A robot's bumper is a foam-covered plywood board, 412 mm long, 75 mm high and 9 mm thick, carried on two arms. It needs stiffening along its back, near the top edge and near the bottom edge.

Measure from the middle of the board's length. M5 bolts pass through board and stiffener at ±134 mm, 27.5 mm above or below the board's middle height. The arms' tabs bear on the upper stiffener around those bolts.

When the bumper is pushed fully in, only 8.75 mm remains between the board's back and the tyres, which begin 146 mm from the middle. In a collision each stiffener takes about 8 N m at mid-length. The rover stays indoors. Two a year.

A straight flat bar is enough, so I saw it from 20 x 4 mm 6061-T6 and drill it. The 4 mm thickness leaves 4.75 mm to the tyres at full stroke. At mid-length the section is 20 x 4² / 6 = 53 mm³, so 8 N m gives 150 MPa, inside the 240 MPa that this alloy bears in the T6 temper before it yields. Softer tempers would bend.

It is 408 mm long, 2 mm short of the board at each end. With its middle on the bolts' line, its outer edge lies level with the board's edge.

Four countersunk wood screws, at ±60 and ±180 mm, hold it along the board. Their heads lie flush, which matters at ±180 mm, in front of the tyres. Two 5.5 mm holes at ±134 mm pass the M5 bolts. The hole pattern is symmetrical, so the same bar fits at top and bottom.

CAD program (build123d, mm):

```python
"""Bumper batten."""

from build123d import *

HANGS = (Align.CENTER, Align.CENTER, Align.MAX)
CLEAR = {3: 3.4, 4: 4.5, 5: 5.5, 6: 6.6}  # clearance holes, ISO 273
PLATE_Y = 123
PLATE_T = 3
CASE_T = 16
CASE_Y = PLATE_Y + PLATE_T
BATTEN_L, BATTEN_W, BATTEN_T, BATTEN_SCREWS = 408, 20, 4, (-180, -60, 60, 180)
WOOD_HEAD = 6
ARM_Y = CASE_Y + CASE_T / 2

with BuildPart() as batten:
    Box(BATTEN_L, BATTEN_W, BATTEN_T, align=HANGS)
    with Locations(*[(y, 0) for y in BATTEN_SCREWS]):
        CounterSinkHole(CLEAR[3] / 2, WOOD_HEAD / 2, counter_sink_angle=90)
    with GridLocations(2 * ARM_Y, 0, 2, 1):
        Hole(CLEAR[5] / 2)

result = batten.part
```
